- Needed: a piece that stops a slack rope from climbing over its neighbour on a winch drum.
- Datum: z along the drum's axis, from the jib's middle plane.
- Drum with its 5 mm rope wound on: Ø125 over the rope.
- Housing bore around the drum: Ø136, from a gear-case face at z = -27 to a floor at z = 50.
- The rope leaves the drum's underside, 60 mm below the axis, and runs forward. It travels between z = -21 and 19. A new rope is first fed in at z = 37.
- An M12 limit switch comes through the housing's rear at axis height, z = 18, and must reach the rope.
- The rope may rub on the piece when slack; otherwise there is no load.
- Dry, with traces of rope grease.
- 150 a year.

A turn can only cross another if it finds a rope's thickness of room. The bore is 126.5 mm, which leaves 0.75 mm over the wound rope. At that gap the rope will touch now and then, so the liner is acetal, which slides on steel without scoring it.

It is turned from tube, 135.8 mm outside and 76.8 mm long. That leaves 0.1 mm round it and 0.2 mm along it, enough to slide in by hand.

A window milled in the lower front lets the rope out. It runs from z = -24.5 to 42, so it covers the working travel and also the place where a new rope goes in. The 12.5 mm hole for the limit switch does a second job: the switch's barrel stands in it and keeps the liner from turning with the drum, so no other fixing is needed.

The model, in CadQuery:

```python
"""Rope keeper. A liner close round the drum, so that no turn can cross another; z runs along the drum's axis from the jib's middle plane, x points forward and y down."""

import cadquery as cq

LEAD = 0.5
CASE_FAR = -30
CASE_PILOT = 3
HOUSING_BORE, HOUSING_BORE_END = 136, 50
KEEPER_BORE, ROPE_WINDOW = 126.5, (-24.5, 42)
LOWER_Y = 18

KEEPER_Y = CASE_FAR + CASE_PILOT

keeper = (
    cq.Workplane("XY", origin=(0, 0, KEEPER_Y + 0.2))
    .circle((HOUSING_BORE - 0.2) / 2)
    .circle(KEEPER_BORE / 2)
    .extrude(HOUSING_BORE_END - KEEPER_Y - 0.2)
    .faces("|Z")
    .edges()
    .chamfer(LEAD)
)

rope_window = (
    cq.Workplane("XY")
    .box(56, 30, ROPE_WINDOW[1] - ROPE_WINDOW[0])
    .edges("|Y")
    .fillet(5)
    .translate((30, 45 + 30 / 2, sum(ROPE_WINDOW) / 2))
)

# the lower limit switch keys it
switch_hole = cq.Workplane("YZ", origin=(-HOUSING_BORE / 2, 0, LOWER_Y)).circle(12.5 / 2).extrude(10)

result = keeper.cut(rope_window).cut(switch_hole)
```
